This hub joins a joint's reducer to the link it turns, and carries the moving half of the end stops. Datum: the link's face, z = 0, z toward the reducer.

Link and reducer each have a 14 mm pilot bore, at least 3 mm deep. The reducer's face is at z = 12. Six M4 screws on a 27 mm circle (30° and every 60°) run from link to reducer, with a 3 mm dowel at 0° on it. An encoder ring, 44 × 36 × 3.5 mm, sits from z = 8.

Two fixed buffers lie at radius 22.3 to 35.3 mm, z = 2 to 8, each 14 mm wide, their middles 35° either side of the 180° line at contact. The ring around them has a 73 mm bore from z = 1.7 and a floor at z = 8. Its wall, 1.5 mm thick, has a slot 16.2 mm wide for the encoder's read head, open from z = 1.7 to the head's underside at z = 8; the dog sweeps past it. Fingers must not reach them.

Torque: 29 N m peak, 80 N m in a hard stop. Twelve a year.

It is milled from 7075-T6 plate in two set-ups. The 12 mm body has a 14 mm spigot, 2.5 mm high, on each face, so neither bottoms in its bore. The dowel hole is 2.98 mm, tight enough to hold the pin.

The stop is a dog on a 38 mm core. Its flanks lie flat on the buffers, so it widens outward and is narrowest at its root, about 12.5 × 6.3 mm with 3.2 mm fillets. A hard stop puts 80 N m / 28 mm = 2,900 N on a flank, along a line 11.6 mm from the root's middle: roughly 220 MPa of bending and pull, against a yield of 503. The dog ends 0.5 mm short of the ring's floor.

A 69 mm flange, 1.2 mm thick, covers the stops and leaves 2 mm to the ring's bore. It can't cover the read head's slot in the ring's wall: left open, that is a gap of 16.2 × 6.8 mm with the dog passing 3.5 mm inside the ring's outer face, where a fingertip can be caught. A rim on the hub would have to run inside the wall, where the buffers' corners leave only 0.5 mm. So the ring's designer is asked to close the slot under the head, before the joint is powered, with a glued-in piece of the wall's own section, 16 × 6.3 × 1.5 mm. It goes in after the head is screwed on and before the hub is fitted. The ring doesn't have this piece yet, and the joint must not be powered without it. The hub is drawn to suit: its dog passes the piece 2 mm away and its flange lies 0.5 mm below it, as along the rest of the wall. The encoder ring sits on a 36 mm seat against the core's shoulder.

The model, in build123d:

```python
"""Output hub. Here z = 0 lies 3 mm above the link's face, the brief's datum."""

from math import cos, hypot, radians, sin
from build123d import *

PLAY = 0.04  # comes off each spigot
LEAD_IN = 0.4
CLEAR = {2: 2.4, 3: 3.4, 4: 4.5, 5: 5.5}
DOWEL_FIT = 0.02
PILOT, PILOT_HIGH = 14, 2.5
OUT_CIRCLE, OUT_DOWEL = 27, 3
RISE = 3  # the output face lies this far below z = 0
HUB_D, HUB_SEAT, HUB_HIGH, DOG_HIGH, DOG_ROOT = 38, 36, 9, 4.5, 3.2
FLANGE_D, FLANGE_TOP = 69, 1.2 - RISE  # the hub's flange and the ring's rim shut the stops in, with a piece glued into the read head's slot
RING_Z = 5
BUFFER_LONG = 14
BUFFER_ANGLE = 35  # from the middle of the dog, where they touch
ADD, CUT = Mode.ADD, Mode.SUBTRACT
STAND = (Align.CENTER, Align.CENTER, Align.MIN)
SIDE = Plane(origin=(0, 0, 0), x_dir=(1, 0, 0), z_dir=(0, -1, 0))  # sketch x, y = piece x, z


def polar(r, angle):
    return r * cos(radians(angle)), r * sin(radians(angle))


def circle_of(count, across, first=0):
    return [polar(across / 2, first + k * 360 / count) for k in range(count)]


def rod(d, z0, z1, at=((0, 0),), plane=Plane.XY, mode=ADD):
    with Locations(*[plane.location * Pos(x, y, min(z0, z1)) for x, y in at]):
        Cylinder(d / 2, abs(z1 - z0), align=STAND, mode=mode)


def bore(d, z0, z1, at=((0, 0),), plane=Plane.XY):
    rod(d, z0, z1, at, plane, CUT)


def slab(sketch, z0, z1, plane=Plane.XY, mode=ADD):
    extrude(plane.offset(z0) * sketch, z1 - z0, dir=plane.z_dir, mode=mode)


def outline(*corners):
    """A polygon; a corner (x, y, r) is rounded."""
    with BuildSketch() as s:
        with BuildLine():
            Polyline(*[c[:2] for c in corners], close=True)
        make_face()
        for x, y, r in (c for c in corners if len(c) == 3):
            fillet(s.vertices().sort_by_distance((x, y, 0))[0], r)
    return s.sketch


def turned(*profile, mode=ADD):
    revolve(SIDE * outline(*profile), Axis.Z, mode=mode)


def spigot(d, z0, z1):
    """A pilot from z0 to its chamfered end at z1."""
    back = LEAD_IN if z1 > z0 else -LEAD_IN
    turned((0, z0), (d / 2, z0), (d / 2, z1 - back), (d / 2 - LEAD_IN, z1), (0, z1))


OUT_SCREWS = circle_of(6, OUT_CIRCLE, 30)
OUT_PIN = [(OUT_CIRCLE / 2, 0)]


def dog_outline():
    """The hub with its dog, which points away from the link; each flank lies flat on a buffer."""
    flank = [(Rot(Z=180 - BUFFER_ANGLE) * Pos(along, BUFFER_LONG / 2)).position for along in (HUB_D / 2 - 5, FLANGE_D)]
    with BuildSketch() as s:
        add(outline(*[(v.X, v.Y) for v in flank], *[(v.X, -v.Y) for v in flank[::-1]]))
        Circle(FLANGE_D / 2, mode=Mode.INTERSECT)
        Circle(HUB_D / 2)
        fillet([v for v in s.vertices() if abs(v.Y) > 1 and hypot(v.X, v.Y) < HUB_D / 2 + 1], DOG_ROOT)
    return s.sketch


with BuildPart() as p:
    rod(FLANGE_D, -RISE, FLANGE_TOP)
    slab(dog_outline(), FLANGE_TOP, DOG_HIGH)
    rod(HUB_D, DOG_HIGH, RING_Z)
    spigot(HUB_SEAT - PLAY, RING_Z, HUB_HIGH)  # seat of the encoder ring
    spigot(PILOT - PLAY, HUB_HIGH, HUB_HIGH + PILOT_HIGH)
    spigot(PILOT - PLAY, -RISE, -RISE - PILOT_HIGH)
    bore(CLEAR[4], -RISE, HUB_HIGH, OUT_SCREWS)
    bore(OUT_DOWEL - DOWEL_FIT, -RISE, HUB_HIGH, OUT_PIN)

result = p.part
```
